Someone in work gloves winds a chuck open and shut with this handle, nearly 29 turns from end to end.

The crank's boss has a 12 mm hole through 19 mm of iron, with a 1 mm chamfer at the handle's side and a 90° countersink at the far side, 2 mm deep and 16 mm across. The boss's flat face is 17 mm across. The handle must be fixed there for good, with nothing to work loose.

In normal use the hand pushes sideways with 230 N, and with 312 N when somebody forces it. The handle gets rained on and dropped. Nothing limits its length outward. Forty are needed each year.

The handle is one piece of stainless steel 1.4301, shank included, so there is no joint to loosen. An 11.98 mm shank slips through the boss and is riveted over into the countersink. A 16 mm foot seats on the boss's flat face.

The shape is a teardrop about 101 mm long, a full gloved hand. It is widest, 25 mm, some 71 mm out, so the hand settles there and does not slide off the end. A 20 mm bead near the foot keeps fingers off the boss. The handle does not spin, so it is polished to let the glove slip round it. Bare C45 would rust in the rain and lose that polish, unless it was wiped with thin oil or wax after every wetting. Stainless 1.4301 keeps it, with no coating to chip when the handle is dropped.

Forced with 312 N at the widest point, the shank's root sees 312 × 0.071 = 22 N m, about 131 MPa, which annealed 1.4301 carries: it yields at 190 MPa or more. A 0.8 mm radius there eases the corner and fits inside the boss's chamfer. The slimmest part, 11.4 mm, sees about 83 MPa.

It is turned from annealed bar, soft enough to rivet cold, and from the tip inward, so the bar always supports the cut. The model shows the shank riveted. It is turned straight, 20.1 mm long: 17 mm to the countersink, and 3.1 mm more for the head's 350 mm³ at 113 mm² of section.

The model, in FreeCAD:

```python
"""Grip, of annealed stainless 1.4301, as riveted into the boss; before that its shank is straight and 20.1 mm long."""

from math import cos, sin, radians, sqrt
import FreeCAD as App
import Part
from FreeCAD import Vector

BOSS_D = 21
BOSS_FROM = -87
BOSS_TO = -106
BOSS_R = 5
GRIP_SHANK_D, GRIP_PLAY, GRIP_ROOT_R = 12, 0.02, 0.8  # the shank slips through the boss
RIVET_D, RIVET_SUNK, RIVET_CROWN = 16, 2, 0.5  # and is riveted over into this countersink
BOSS_L = BOSS_FROM - BOSS_TO
GRIP_FOOT_D, GRIP_FOOT_L = 16, 7
GRIP_ARCS = [(4, 35), (8, -63), (30, 48), (85, -20), (48, -35)]  # from the foot to the tip: radius, and turn away from the axis


def arc_from(start, heading, radius, turn):
    """Arc in the XZ plane that leaves start at heading; heading and turn are in degrees away from the axis."""
    side = radius if turn > 0 else -radius

    def point(angle):
        a, b = radians(heading), radians(angle)
        return start + Vector(cos(a) - cos(b), 0, sin(b) - sin(a)) * side

    return Part.Arc(start, point(heading + turn / 2), point(heading + turn))


def grip_outline():
    """The teardrop's arcs in (radius, distance from the boss), from the foot to the tip."""
    arcs = [Part.LineSegment(Vector(GRIP_FOOT_D / 2, 0, 0), Vector(GRIP_FOOT_D / 2, 0, GRIP_FOOT_L))]
    heading = 0
    for radius, turn in GRIP_ARCS:
        arcs.append(arc_from(arcs[-1].EndPoint, heading, radius, turn))
        heading += turn
    slope = -heading
    start = arcs[-1].EndPoint
    arcs.append(arc_from(start, heading, start.x / cos(radians(slope)), slope - 90))
    return arcs


def grip_with(tail):
    """tail is the outline of the shank's end, from the axis out to the shank."""
    shank, outline = (GRIP_SHANK_D - GRIP_PLAY) / 2, grip_outline()
    root_start = Vector(shank, 0, -GRIP_ROOT_R)
    root_end = Vector(shank + GRIP_ROOT_R, 0, 0)
    root_mid = Vector(shank + GRIP_ROOT_R * (1 - sqrt(0.5)), 0, -GRIP_ROOT_R * (1 - sqrt(0.5)))

    points = [outline[-1].EndPoint] + [Vector(r, 0, z) for r, z in tail] + [root_start]
    curves = outline + [Part.LineSegment(a, b) for a, b in zip(points, points[1:])]
    curves.append(Part.Arc(root_start, root_mid, root_end))
    curves.append(Part.LineSegment(root_end, outline[0].StartPoint))

    section = Part.Face(Part.Wire([curve.toShape() for curve in curves]))
    return section.revolve(Vector(0, 0, 0), Vector(0, 0, 1), 360)


shank, rim, top = (GRIP_SHANK_D - GRIP_PLAY) / 2, RIVET_D / 2 - RIVET_CROWN, -BOSS_L - RIVET_CROWN

result = grip_with([(0, top), (BOSS_D / 2 - BOSS_R, top), (rim, RIVET_CROWN - BOSS_L), (shank, RIVET_SUNK + GRIP_PLAY / 2 - BOSS_L)])
Part.show(result)
```
